We need the cover that closes the top of a small quadcopter's body and holds its power button captive. Sizes are in mm; x is across and y rearward from the aircraft's centre, z up from the floor.

The body's roof is flat at z 53.5 ahead of y 0 and falls evenly to z 47.8 at y 57. It has two windows, 21 wide, at y −13 to 9 and 13 to 35, which must be covered. Two round cups, 4.0 across, are sunk in it at (0, −35) with the floor at z 50.6, and at (0, 43) with the floor at z 46.6. A 1.7 mm screw stands 3.8 up through each floor.

The button is 10.6 long and 6.6 wide with 2.4 corners, centred at (0, −22), its top at z 57.05. Its flange is 0.9 wider all round and must be stopped at z 55.55. Fingers press it with about 2 N. Propellers sweep outside x ±24, and nothing may pass z 65. Yearly need: 50,000.

The button's top at z 57.05 sets the height. The crown peaks at z 57.3 and follows the roof down toward the tail, so the button lies nearly flush. The cover is a thin ABS shell, injection moulded, with a 1.2 mm top and sides leaning 4° so that it leaves the mould easily. Its lower edge follows the roof, flat in front and falling behind.

Two 3.8 mm bosses reach into the roof's cups. They place the cover sideways and take the screws from below in 1.35 mm pilots, so no screw shows on top. The front pilot is 4.6 mm deep. At that depth the rear one would end at z 51.2, about 2.9 mm under the crown, and so thick a spot in a 1.2 mm top is likely to leave a sink mark. The rear pilot is therefore 6.2 mm deep, which leaves about 1.3 mm over it, as at the front.

The button's opening has 0.2 mm all round. Around it the underside is thickened down to z 55.55, where it stops the flange. A groove 1.4 mm wide and 0.6 mm deep runs along the crown. The inner face dips under it, so that the wall is not thinned there. The upper rim is rounded to 0.9 mm.

CAD program (CadQuery, mm):

```python
"""Spine cover."""

import math
import cadquery as cq

WALL = 1.2
DRAFT = 1.0
PIN_DRAFT = 0.6
PILOT_D = 1.35
BOSS_D = 3.8
PILOT_DEPTH = 4.6
TAIL_Y = 57
TOP_Z = 53.5
TAIL_Z = 47.8
SPINE = [(14.6, -44, 3), (17.7, -10.5, 6), (15.8, -4, 6), (15, 40, 20), (10.7, TAIL_Y - 0.2, 3.5)]
SPINE_ROWS = [(-48, 55.8), (-28, 56.8), (-8, 57.3), (12, 56.9), (32, 55.5), (47, 53.5), (60, 50.4)]   # y, crown's height
SPINE_DRAFT, CROWN_SAG, CROWN_HALF, GROOVE = 4, 1.0, 20, (-2.5, 39, 1.4, 0.6)
GROOVE_FLOOR, DIMPLE_D = 0.4, 1.2               # the floors of the V-groove and of the dimple at its front end
SPINE_SCREWS = [(-35, 50.6), (43, 46.6)]         # y, and the height of the boss's end
SPINE_PILOTS = (PILOT_DEPTH, 6.2)                # the rear one is deeper, against a sink mark in the crown
BUTTON_Y = -22
BUTTON_L = 10.6
BUTTON_W = 6.6
BUTTON_FLANGE = 54.3
FLANGE_T, BUTTON_PLAY = 0.9, 0.35                # the button flange's thickness, and its free play below the stop


def tan(angle):
    return math.tan(math.radians(angle))


def whole(half):
    """A plan from its +x half."""
    return half + [(-x, y, *r) for x, y, *r in reversed(half)]


def rect(x0, x1, y0, y1, r):
    return [(x0, y0, r), (x1, y0, r), (x1, y1, r), (x0, y1, r)]


def outline(corners, z, grow=0.0):
    """A wire at height z through counterclockwise corners (x, y, radius), offset outward by grow."""
    ring = [cq.Vector(x, y, z) for x, y, _ in corners]
    bends = []
    for k, (_, _, radius) in enumerate(corners):
        come = (ring[k] - ring[k - 1]).normalized()
        go = (ring[(k + 1) % len(ring)] - ring[k]).normalized()
        turn = math.atan2(come.cross(go).z, come.dot(go))
        along = come + go
        out = cq.Vector(along.y, -along.x, 0).normalized()
        tip, convex = ring[k] + out * (grow / math.cos(turn / 2)), math.copysign(1, turn)
        r = radius + convex * grow
        back = r * abs(math.tan(turn / 2))
        middle = tip - out * (convex * r * (1 / math.cos(turn / 2) - 1))
        bends.append((tip - come * back, middle, tip + go * back))
    edges = []
    for (start, middle, end), following in zip(bends, bends[1:] + bends[:1]):
        edges.append(cq.Edge.makeThreePointArc(start, middle, end))
        edges.append(cq.Edge.makeLine(end, following[0]))
    return cq.Wire.assembleEdges(edges)


def pad(corners, z0, z1, taper=DRAFT, grow=0.0):
    """A drafted block: the plan holds at z0 and narrows toward z1."""
    foot = outline(corners, z0, grow)
    head = outline(corners, z1, grow - (z1 - z0) * tan(taper))
    return cq.Workplane(obj=cq.Solid.makeLoft([foot, head], True))


def boss(y, d, z0, z1, taper=PIN_DRAFT):
    """A round drafted boss: d holds at z0 and narrows toward z1."""
    h = z1 - z0
    return cq.Workplane(obj=cq.Solid.makeCone(d / 2, d / 2 - h * tan(taper), h, cq.Vector(0, y, z0)))


def deck_line():
    """The body's roof, on which the cover stands; it falls toward the tail."""
    fall = (TOP_Z - TAIL_Z) / TAIL_Y
    return [(-100, TOP_Z), (0, TOP_Z), (100, TOP_Z - 100 * fall)]


def below(line):
    """All that lies under a side line (y, z)."""
    profile = line + [(line[-1][0], -40), (line[0][0], -40)]
    return cq.Workplane("YZ").polyline(profile).close().extrude(60, both=True)


def crown(drop=0.0):
    """All that lies under the spine's crowned top, lowered by drop."""
    def section(y, z):
        left, top, right = cq.Vector(-CROWN_HALF, y, z - CROWN_SAG), cq.Vector(0, y, z), cq.Vector(CROWN_HALF, y, z - CROWN_SAG)
        feet = cq.Vector(CROWN_HALF, y, 40), cq.Vector(-CROWN_HALF, y, 40)
        return cq.Wire.assembleEdges([
            cq.Edge.makeThreePointArc(left, top, right),
            cq.Edge.makeLine(right, feet[0]),
            cq.Edge.makeLine(*feet),
            cq.Edge.makeLine(feet[1], left),
        ])
    return cq.Workplane(obj=cq.Solid.makeLoft([section(y, z - drop) for y, z in SPINE_ROWS]))


BUTTON = rect(-BUTTON_W / 2, BUTTON_W / 2, BUTTON_Y - BUTTON_L / 2, BUTTON_Y + BUTTON_L / 2, 2.4)
BUTTON_STOP = BUTTON_FLANGE + FLANGE_T + BUTTON_PLAY


def make_room():
    start, end, width, depth = GROOVE
    # the wall keeps its thickness under the groove
    keel = pad(rect(-width / 2, width / 2, start - DIMPLE_D / 2, end, 0.4), 50, 60, -DRAFT, WALL / 2)
    keel = keel.cut(crown(WALL + depth))
    return (
        pad(whole(SPINE), TAIL_Z - 1, 60, SPINE_DRAFT, (TOP_Z - TAIL_Z) * tan(SPINE_DRAFT) - WALL - 0.1)
        .intersect(crown(WALL))
        .cut(pad(BUTTON, BUTTON_STOP, 60, -DRAFT, 1.2))
        .cut(keel)
    )


def make_groove():
    start, end, width, depth = GROOVE
    top, ys = crown().val(), [start + k * (end - start) / 6 for k in range(7)]
    zs = []
    for y in ys:
        plumb = cq.Edge.makeLine(cq.Vector(0, y, 45), cq.Vector(0, y, 65))
        zs.append(max(v.Z for v in plumb.intersect(top).Vertices()))
    vee = whole([(GROOVE_FLOOR / 2, -depth), (width - GROOVE_FLOOR / 2, depth)])
    sections = [
        cq.Wire.makePolygon([cq.Vector(x, y, z + rise) for x, rise in vee], close=True)
        for y, z in zip(ys, zs)
    ]
    dimple = boss(start, DIMPLE_D, zs[0] - depth - 0.05, zs[0] + depth, -30)
    return cq.Workplane(obj=cq.Solid.makeLoft(sections)).union(dimple)


def make_spine_cover():
    spine = (
        pad(whole(SPINE), TAIL_Z - 1, 60, SPINE_DRAFT, (TOP_Z - TAIL_Z) * tan(SPINE_DRAFT))
        .intersect(crown())
        .faces(">Z").edges().fillet(0.9)
        .cut(below(deck_line()))
        .cut(make_room())
        .cut(make_groove())
        .cut(pad(BUTTON, TOP_Z, 60, 0, 0.2))
    )
    for (y, z), pilot in zip(SPINE_SCREWS, SPINE_PILOTS):
        spine = spine.union(boss(y, BOSS_D, z, 60, -PIN_DRAFT).intersect(crown(WALL / 2)))
        spine = spine.cut(cq.Workplane("XY", origin=(0, y, z)).circle(PILOT_D / 2).extrude(pilot))
    return spine


result = make_spine_cover()
```
